- Sits at each end of a magnet rotor, closes off the magnets and gives metal to remove when the rotor is balanced.
- Steel shaft seat: 28.04 mm, no key for this part.
- The magnets' crown is 50.4 mm across. A 0.3 mm fibre band is wound over magnets and both end pieces, and bonded to them.
- The banded rotor passes through a 52 mm stator bore.
- It must not lead flux from one magnet to the next.
- The shaft's shoulder in front will be placed to suit this part's thickness; the rotor should stay short.
- Up to 5,000 rpm and 100 °C; it must not come loose.
- We need 8,000 a year.

Steel across the magnets' ends would short their flux, so the ring is brass. C360 turns quickly, and from tube little is wasted. Bore, rim and one face are cut in one chucking, so the ring itself adds hardly any imbalance.

The rim is 50.4 mm, level with the magnets' crown, so the band runs straight over and the rotor ends up at 51 mm.

Three millimetres of thickness are enough to balance with: a flat-bottomed 4 mm hole, 2.5 mm deep, takes out 0.27 g at 22 mm radius, about 6 g mm, and more can be set beside it. No hole may go through, as the magnets lie right behind the ring.

The ring is shrunk on with 0.04 mm, and at least 0.025 mm within tolerance. Brass grows more than the shaft: 9 × 10⁻⁶ × 28 × 80 = 0.02 mm at 100 °C, so a little grip remains even then. Chamfers of 0.3 mm ease it on and spare the fibres at the rim.

The part in build123d (millimetres):

```python
"""Balance ring."""

from build123d import *

EDGE = 0.3
CORE_D = 44
CORE_BORE = 28
MAGNET_T = 3.2
RING_T = 3
ROTOR_D = CORE_D + 2 * MAGNET_T


def half_section(points):
    """The sketch that a round piece is revolved from; points are (diameter, z)."""
    with BuildSketch(Plane.XZ) as section:
        with BuildLine():
            Polyline(*[(d / 2, z) for d, z in points], close=True)
        make_face()
    return section.sketch


def bush_points(bore, outer, length, edge=EDGE):
    return [(bore + 2 * edge, 0), (outer - 2 * edge, 0), (outer, edge), (outer, length - edge),
            (outer - 2 * edge, length), (bore + 2 * edge, length), (bore, length - edge), (bore, edge)]


with BuildPart() as ring:
    revolve(half_section(bush_points(CORE_BORE, ROTOR_D, RING_T)), Axis.Z)

result = ring.part
```
